Six dispensing valves hang in a row on a vertical slide, and this piece carries them; 120 are made a year. Each has an 18 mm barrel and an adjusting ring of 23 mm that rests on top, and must be set in height on its own, then locked from the front against a flat on the barrel. The nozzles' line is the datum, with valves at 25 mm pitch. A plate face lies 36 mm behind it, with M4 screws in the middle and 50 mm to each side. The plate hangs between two arms, 150 mm apart inside, whose ends stand 4 mm in front of that face at this piece's height. A 6 mm air tube for each valve comes down from above, 21 mm behind the line and 7.5 mm nearer the middle than its valve. Valves and payload weigh 2 kg, and the slide can stop from 200 mm/s in 0.5 mm.

All six needles should stay parallel, so the bores are milled in one 6061 block in one holding. It is 162 x 52 x 12 mm and black anodised, with the bores masked.

The bores are 18 mm with 7 mm of metal between them. A 0.5 mm lead-in below helps the barrel in. The front face stands 16 mm before the nozzles' line, which leaves 7 mm of thread for each M5 locking screw at mid-height.

Each air tube gets a 7.8 mm hole, wide enough for a rubber sleeve. The rear corners are cut off, and so clear the ends of the plate's arms by 1.5 mm.

Stopping at 40 m/s² on top of gravity, 2 kg pull with 100 N at 36 mm, or 3.6 N m. Three M4 threads in the back, 6 mm above the lower edge, see about 200 N each, far below their preload.

The part in FreeCAD (millimetres):

```python
"""Valve bar. Holds the six valves; each hangs on its height ring and is locked by a set screw from the front. The nozzles' line is y = 0."""

import math
import FreeCAD as App
import Part
from FreeCAD import Vector

CHANNELS = 6
NOZZLE_Y = 520
VALVE_PITCH = 25
HEAD_PLATE_Y = (556, 566)
BAR_W = 162
BAR_Z = (962, 974)
BAR_FRONT = 16
BAR_SCREW_X = (-50, 0, 50)
AIR_TUBE_BACK = 21
BAR_BUSH = (7.8, 6.4)
VALVE_D = 18
PITCH = {3: 0.5, 4: 0.7, 5: 0.8, 6: 1, 8: 1.25, 10: 1.5, 12: 1.75, 20: 2.5}
UP = Vector(0, 0, 1)
FRONT = Vector(0, -1, 0)
BACK = Vector(0, 1, 0)


def size(span):
    return abs(span[1] - span[0])


def row(count, pitch, centre=0):
    return [centre + (k - (count - 1) / 2) * pitch for k in range(count)]


LEAD_IN = 0.5
VALVE_X = row(CHANNELS, VALVE_PITCH)
AIR_TUBE_X = [x - math.copysign(7.5, x) for x in VALVE_X]


def drill(shape, way, points, d, depth):
    """Drills holes into a face that looks along way."""
    return shape.cut([Part.makeCylinder(d / 2, depth, p, way * -1) for p in points])


def thread_depth(m):
    return math.ceil(2 * m + 1.5 * PITCH[m])


def tap(shape, way, points, m):
    """Blind tapped holes, drilled two pitches deeper than the thread."""
    depth = thread_depth(m)
    shape = drill(shape, way, points, m - PITCH[m], depth + 2 * PITCH[m])
    return drill(shape, way, points, m, depth)


back, h = HEAD_PLATE_Y[0] - NOZZLE_Y, size(BAR_Z)
half = [(BAR_W / 2, -BAR_FRONT), (BAR_W / 2, back / 2), (BAR_W / 2 - 10, back)]
points = [Vector(x, y, 0) for x, y in half + [(-x, y) for x, y in reversed(half)]]
bar = Part.Face(Part.makePolygon(points + points[:1])).extrude(UP * h)

bar = drill(bar, UP, [Vector(x, 0, h) for x in VALVE_X], VALVE_D, h)
bar = bar.cut([Part.makeCone(VALVE_D / 2 + LEAD_IN, VALVE_D / 2, LEAD_IN, Vector(x, 0, 0)) for x in VALVE_X])
bar = drill(bar, UP, [Vector(x, AIR_TUBE_BACK, h) for x in AIR_TUBE_X], BAR_BUSH[0], h)
bar = drill(bar, FRONT, [Vector(x, -BAR_FRONT, h / 2) for x in VALVE_X], 5, BAR_FRONT)
bar = tap(bar, BACK, [Vector(x, back, h / 2) for x in BAR_SCREW_X], 4)

result = bar.removeSplitter()
Part.show(result)
```
